The lower end of a prosthetic shank needs a fitting that joins its tube to the tilting ankle, under 112 N m at the ankle and 107 N m at the tube's end at push-off, with 50 N m of twist. Heights count from the centre of the ankle's 25 mm radius dome: its four-sided boss, 16 mm across flats and 19 mm over corners, reaches 35.5 mm up and tilts 7° any way, and four M8 × 14 set screws at 90°, inclined 15°, press its faces at 31.3 mm with 9 kN each. The aluminium tube, 30 mm outside and bored 26.4 mm for 49 mm, its mouth coned out to 28.9 mm over the first 3.5 mm to clear the fitting's root, ends at 40.3 mm, where a cover ring 36 mm across hides the edge; the joint must part with two neighbouring screws out and the others untouched, in sweat and rain, on 300 legs a year.

Every face but the screw holes is round, so the fitting is turned from stainless 420 bar, drilled and tapped, and tempered to 27 HRC. The spigot is then ground.

The seat is hollowed to the dome's radius between 27 and 34 mm diameter. Above it a 25 mm waist holds the screw threads. It leaves 3 mm round the boss's corners, enough to slip sideways off the two screws left in place. Over the waist the room widens to 27.2 mm, with rounded corners, so the boss can tilt.

The spigot is 26.45 mm across and 48 mm long, a 0.05 mm press in the tube. Its bore widens in two tapers, from 16 to 21 and on to 24 mm, so the wall thins toward the tip and the tube takes load gradually. At the root, bending gives a nominal 107,000 / 1,573 = 68 MPa; a long blend there eases the peak.

CAD program (FreeCAD, mm):

```python
"""Ankle receiver. Heights count from the collar's face, 18.3 above the dome's centre; BOSS_TIP counts from that centre."""

import math
import FreeCAD as App
import Part
from FreeCAD import Vector

DOME_R = 25
BOSS_TIP = 35.5
BOSS_FLATS = 16
BOSS_SLOPE = 15
SEAT_D, CAVITY_D = 34, 27
WAIST_D, WAIST_FROM, WAIST_TO, CAVITY_FROM = 25, 5.5, 9.5, 14.5  # each set screw has 7 of thread, and the boss slips out past two that stay set
SEAT_FACE = math.sqrt(DOME_R**2 - (SEAT_D / 2) ** 2)
SEAT_DEPTH = math.sqrt(DOME_R**2 - (CAVITY_D / 2) ** 2) - SEAT_FACE
SET_D = 8
SET_LENGTH = 14
SET_BELOW_TIP = 4.2
SET_ANGLES = (0, 90, 180, 270)  # each screw presses with 9 kN at 15 N m; one that ends over 2 deep or proud is changed for the next length
COLLAR_FACE_D = 36.6
COLLAR_CHAMFER = 0.8
COLLAR_D = 42
TUBE_D = 30
TUBE_BORE = 26.4
RING_D = 36
RECEIVER_WIDEST, RECEIVER_ROUND, RECEIVER_HEIGHT = 16, 3, 19
SHOULDER_CONE, SHOULDER_ROUND, SHOULDER_AT = 1.5, 1, 22
PRESS, SPIGOT_LENGTH, SPIGOT_LEAD, SPIGOT_SLOPE = 0.05, 48, 1.5, 15
SPIGOT_D = TUBE_BORE + PRESS
ROOT_RISE, ROOT_BLEND, ROOT_ROUND = 0.6, 8, 0.8  # the root flares by a long blend and a short round, to about 210 MPa at push-off
SPIGOT_BORES = [(16, 27), (21, 42), (24, SHOULDER_AT + SPIGOT_LENGTH)]  # diameter, height
VAULT_D, VAULT_AT, VAULT_SLOPE, VAULT_ROUND = 27.2, 17.2, 20, 2.5  # the rounded room in which the boss tilts


def tan(degrees):
    return math.tan(math.radians(degrees))


SET_TIP = Vector(BOSS_FLATS / 2 - SET_BELOW_TIP * tan(BOSS_SLOPE), 0, BOSS_TIP - SET_BELOW_TIP - SEAT_FACE)
SET_PLACES = [
    App.Placement(Vector(0, 0, 0), App.Rotation(Vector(0, 0, 1), a))
    * App.Placement(SET_TIP, App.Rotation(Vector(0, 1, 0), 90 + BOSS_SLOPE))
    * App.Placement(Vector(0, 0, SET_LENGTH), App.Rotation())
    for a in SET_ANGLES
]


def collar_section(corners):
    """A receiver's half section: waist, hollow seat and face, closed by the given corners up the outside and down the inside; a third number rounds the corner."""
    seat_in, seat_out = (CAVITY_D / 2, SEAT_DEPTH), (SEAT_D / 2, 0)
    rim = Vector(COLLAR_FACE_D / 2, 0, 0)
    flank = (Vector(corners[0][0], 0, corners[0][1]) - rim).normalize()
    chamfer_end = rim + flank * COLLAR_CHAMFER
    outline = [seat_out, (COLLAR_FACE_D / 2 - COLLAR_CHAMFER, 0), (chamfer_end.x, chamfer_end.z), *corners,
               (WAIST_D / 2, WAIST_TO), (WAIST_D / 2, WAIST_FROM), seat_in]
    points = [Vector(p[0], 0, p[1]) for p in outline]

    edges = []
    start = points[0]
    for i in range(1, len(points) - 1):
        corner = points[i]
        if len(outline[i]) == 3:
            radius = outline[i][2]
            back = (points[i - 1] - corner).normalize()
            ahead = (points[i + 1] - corner).normalize()
            half = back.getAngle(ahead) / 2
            reach = radius / math.tan(half)
            middle = corner + (back + ahead).normalize() * (radius / math.sin(half) - radius)
            arc_from, arc_to = corner + back * reach, corner + ahead * reach
            edges.append(Part.LineSegment(start, arc_from).toShape())
            edges.append(Part.Arc(arc_from, middle, arc_to).toShape())
            start = arc_to
        else:
            edges.append(Part.LineSegment(start, corner).toShape())
            start = corner
    edges.append(Part.LineSegment(start, points[-1]).toShape())

    seat_r = (CAVITY_D + SEAT_D) / 4
    seat_middle = Vector(seat_r, 0, math.sqrt(DOME_R**2 - seat_r**2) - SEAT_FACE)
    edges.append(Part.Arc(points[-1], seat_middle, points[0]).toShape())
    return Part.Face(Part.Wire(edges))


def set_screw_holes():
    length = SET_LENGTH + 1
    hole = Part.makeCylinder(SET_D / 2, length, Vector(0, 0, 2 - length))
    return [hole.transformed(place.toMatrix()) for place in SET_PLACES]


def receiver_section(stock=0.0):
    """With stock on the spigot, its root and its shoulder, as turned."""
    top, r, seat = SHOULDER_AT + SPIGOT_LENGTH, SPIGOT_D / 2 + stock, SHOULDER_AT + stock
    collar = [(COLLAR_D / 2, RECEIVER_WIDEST, RECEIVER_ROUND), (RING_D / 2, RECEIVER_HEIGHT), (TUBE_D / 2 + SHOULDER_CONE, RECEIVER_HEIGHT, SHOULDER_ROUND),
              (TUBE_D / 2, RECEIVER_HEIGHT + SHOULDER_CONE, SHOULDER_ROUND), (TUBE_D / 2, seat)]
    spigot = [(r + ROOT_RISE, seat, ROOT_ROUND), (r, seat + ROOT_RISE / tan(SPIGOT_SLOPE), ROOT_BLEND), (r, top - SPIGOT_LEAD), (r - SPIGOT_LEAD * tan(SPIGOT_SLOPE), top)]
    neck = SPIGOT_BORES[0][0] / 2
    vault = [(neck, VAULT_AT + (VAULT_D / 2 - neck) * tan(VAULT_SLOPE), VAULT_ROUND), (VAULT_D / 2, VAULT_AT, VAULT_ROUND), (VAULT_D / 2, CAVITY_FROM, VAULT_ROUND)]
    return collar_section([*collar, *spigot, *[(d / 2, z) for d, z in SPIGOT_BORES[::-1]], *vault])


receiver = receiver_section().revolve(Vector(0, 0, 0), Vector(0, 0, 1), 360)
receiver = receiver.cut(set_screw_holes())

result = receiver
Part.show(result)
```
